Sheet covers close the front of the robot's tower, and each screw needs something to bite into. Please design that small anchor.

The tower's edge is a 6 mm steel band. The cover, 3 mm thick, lies flat against the band's front edge. From the centre of the screw, the band's inner face is 19 mm away. The anchor is fixed to that face for good and must lie level with the band's front edge, so that it supports the cover.

The screw is an M8 x 12 button head. The larger cover weighs about 8 kg and hangs on four screws; it comes off for service and may be hit by stones. The position is wet.

There are eight on each machine, so 320 a year.

A threaded plate is enough here. At 10 mm thick, it takes the 9 mm of screw that passes the cover and still covers the screw's tip. No weld nut is needed.

The edge against the band is straight, 50 mm long and 19 mm from the hole, which gives the weld more length than the tab has reach. From there the sides taper to 36 mm at the free end, 18 mm beyond the hole, with 8 mm corners.

I cut it from S355 plate by laser, tap the M8 hole and weld it in with its face level with the band's front edge. The two sides are alike, so either face may go to the front. The ends are not: the 50 mm edge with the sharp corners goes against the band, as the rounded end would set the hole 1 mm off and leave only about 23 mm of straight edge to weld.

CAD program (build123d, mm):

```python
"""Panel tab."""

import functools
import math
from build123d import *

CUT = Mode.SUBTRACT


def grid(us, vs):
    return [(u, v) for u in us for v in vs]


def both(size):
    return (-size, size)


TOWER_X = 410
BAND_T = 6
PANEL_SCREWS = grid(both(385), (170, 400))
TAB_T = 10


def rounded(points):
    """A face through corners (u, v) or (u, v, radius)."""
    corners = [Vector(*p[:2]) for p in points]
    arcs = []
    for k, corner in enumerate(corners):
        radius = points[k][2] if len(points[k]) > 2 else 0
        back, ahead = (corners[k - 1] - corner).normalized(), (corners[(k + 1) % len(corners)] - corner).normalized()
        half = math.radians(back.get_angle(ahead)) / 2
        reach = radius / math.tan(half)
        crown = corner + (back + ahead).normalized() * (radius / math.sin(half) - radius) if radius else None
        arcs.append((corner + back * reach, crown, corner + ahead * reach))
    edges = []
    for k, (start, crown, end) in enumerate(arcs):
        if (start - arcs[k - 1][2]).length > 1e-6:
            edges.append(Edge.make_line(arcs[k - 1][2], start))
        if crown is not None:
            edges.append(Edge.make_three_point_arc(start, crown, end))
    face = Face(Wire(edges))
    return face if face.normal_at().Z > 0 else -face


def outline(points, mode=Mode.ADD):
    add(rounded(points), mode=mode)


def discs(points, d, mode=Mode.ADD):
    with Locations(*points):
        Circle(d / 2, mode=mode)


def holes(points, d):
    discs(points, d, CUT)


@functools.cache
def make_panel_tab():
    with BuildPart() as part:
        with BuildSketch():
            edge = TOWER_X - BAND_T - PANEL_SCREWS[-1][0]
            outline([(edge, -25), (edge, 25), (-18, 18, 8), (-18, -18, 8)])
            holes([(0, 0)], 8)
        extrude(amount=-TAB_T)
    return part.part


result = make_panel_tab()
```
